Required: a holder for the clamp that fixes a 13 mm cable sleeve beside a robot's wrist, where the sleeve flexes with every stroke.

- Datum: lower fixing screw; x toward the forearm, y up.
- Milled pad on the wrist with M5 threads at (0, 0) and (0, 22).
- Clamp centre at (37, 10). Its two M5 screws are 30 mm apart, on a line 78 degrees from x; this angle sets the sleeve's bend and must hold.
- The clamp's foot is 14 mm wide and 42 mm long. Its screws reach 5 mm beyond the foot.
- The forearm's fork swings past: stay below x = 60.
- Allow 50 N of pull from the sleeve.
- Water and dust; black finish. Yearly need: 300.

Pad and clamp face the same way, so a flat plate carries the clamp without a bend. I take 6 mm S235: the clamp's M5 screws then find their thread in the plate, and the 5 mm they reach in gives about six turns. No nuts are needed on the side toward the wrist.

The two threads lie at (40.1, 24.7) and (33.9, -4.7), which puts the clamp on its 78 degree line. The two fixings are 5.5 mm holes. All four are drilled after laser cutting, and two fixings 22 mm apart keep the plate from turning under the sleeve's pull.

The free edge runs nearly parallel to the clamp, 10 mm from its screws, so the 14 mm foot is fully supported. The plate ends at about x = 51, clear of the fork. Tumbling breaks the edges before the powder coat.

The part in build123d (millimetres):

```python
"""Wrist bracket. The origin lies on the wrist's pivot axis, so the brief's datum, the lower fixing screw, is at (-128, -2); z = 0 is the face on the pad."""

import math
from collections import namedtuple
from build123d import *

def polar(radius, angle, centre=(0, 0)):
    return centre[0] + radius * math.cos(math.radians(angle)), centre[1] + radius * math.sin(math.radians(angle))


def circle_of(count, diameter, start=0, centre=(0, 0)):
    return [polar(diameter / 2, start + 360 * k / count, centre) for k in range(count)]


def up(z):
    return Plane.XY.offset(z)


def outline(points):
    """A face within the points (x, y) or (x, y, corner radius)."""
    if isinstance(points, Face):
        return points
    with BuildSketch() as sketch:
        Polygon(*[p[:2] for p in points], align=None)
        for p in points:
            if len(p) > 2 and p[2]:
                fillet(sketch.vertices().sort_by_distance((*p[:2], 0))[0], p[2])
    face = sketch.sketch.face()
    return face if face.normal_at().Z > 0 else -face


def turned(profile, at=Plane.XY):
    """A body of revolution about the Z of a plane, from its half section (r, z) or (r, z, corner radius)."""
    with BuildPart() as body:
        revolve(Plane.XZ * outline(profile), Axis.Z)
    return at * body.part.solid()


def disc(diameter, z0, z1, centre=(0, 0), at=Plane.XY):
    return at * Pos(*centre, min(z0, z1)) * Solid.make_cylinder(diameter / 2, abs(z1 - z0))


def prism(points, z0, z1, taper=0, at=Plane.XY):
    """An outline drawn at z0 and extruded to z1, narrowing by the taper."""
    face, way = up(z0) * outline(points), Vector(0, 0, z1 - z0)
    return at * (Solid.extrude_taper(face if z1 > z0 else -face, way, taper) if taper else Solid.extrude(face, way))


PITCH = {3: 0.5, 4: 0.7, 5: 0.8, 6: 1, 8: 1.25, 10: 1.5}
POINT, HSS_POINT = (math.tan(math.radians(90 - angle / 2)) for angle in (140, 118))  # of the drills
Holes = namedtuple("Holes", "face points d depth kind through pitch sink point", defaults=("plain", True, 0, None, POINT))


def plain(face, points, d, depth, sink=None):
    """Clearance holes right through; sink: diameter and depth of a counterbore."""
    return Holes(face, points, d, depth, sink=sink)


def tapped(face, points, d, depth, through=False, pitch=0, sink=None):
    return Holes(face, points, d, depth, "tapped", through, pitch or PITCH[d], sink)


def pilot_hole(holes):
    """Diameter and full depth of the drill that comes first."""
    if holes.kind == "tapped":
        return round(holes.d - holes.pitch + 0.001, 1), holes.depth + 3 * holes.pitch
    return (round(holes.d) - 0.25, holes.depth + 1.5) if holes.kind == "reamed" else (holes.d, holes.depth)


def drill(*sets):
    """Cuts these sets of holes out of the part in hand."""
    cutters = []
    for holes in sets:
        r, (first, deep) = holes.d / 2, pilot_hole(holes)
        mouth = [(0, 1), (holes.sink[0] / 2, 1), (holes.sink[0] / 2, -holes.sink[1]), (r, -holes.sink[1])] if holes.sink else [(0, 1), (r, 1)]
        if holes.through:
            floor = [(r, -holes.depth - 1), (0, -holes.depth - 1)]
        else:
            floor = [(r, -holes.depth), (first / 2, -holes.depth), (first / 2, -deep), (0, -deep - holes.point * first / 2)]
        cutter = turned(mouth + floor)
        cutters += [holes.face * Pos(*p) * cutter for p in holes.points]
    add(cutters, mode=Mode.SUBTRACT)


CLAMP_PITCH = 30
WRIST_CLAMP_AIM = 12
WRIST_PAD_SCREWS = [(-128, -2), (-128, 20)]
Sheet = namedtuple("Sheet", "t edge holes windows drilled", defaults=((), (), ()))
BRACKET_T = 6
WRIST_CLAMP = (-91, 8)
WRIST_BRACKET = Sheet(BRACKET_T, [(-140, -15, 4), (-86, -15, 4), (-77, 26, 4), (-82, 33, 4), (-140, 33, 4)], [], (),
                      [plain(up(BRACKET_T), WRIST_PAD_SCREWS, 5.5, BRACKET_T), tapped(up(BRACKET_T), circle_of(2, CLAMP_PITCH, 90 - WRIST_CLAMP_AIM, WRIST_CLAMP), 5, BRACKET_T, True)])
sheet = WRIST_BRACKET

with BuildPart() as blank:
    add(disc(sheet.edge, 0, sheet.t) if isinstance(sheet.edge, int) else prism(sheet.edge, 0, sheet.t))
    for cut in [disc(d, 0, sheet.t, (x, y)) for x, y, d in sheet.holes] + [prism(w, 0, sheet.t) for w in sheet.windows]:
        add(cut, mode=Mode.SUBTRACT)
    for holes in sheet.drilled:
        drill(holes)

result = blank.part
```
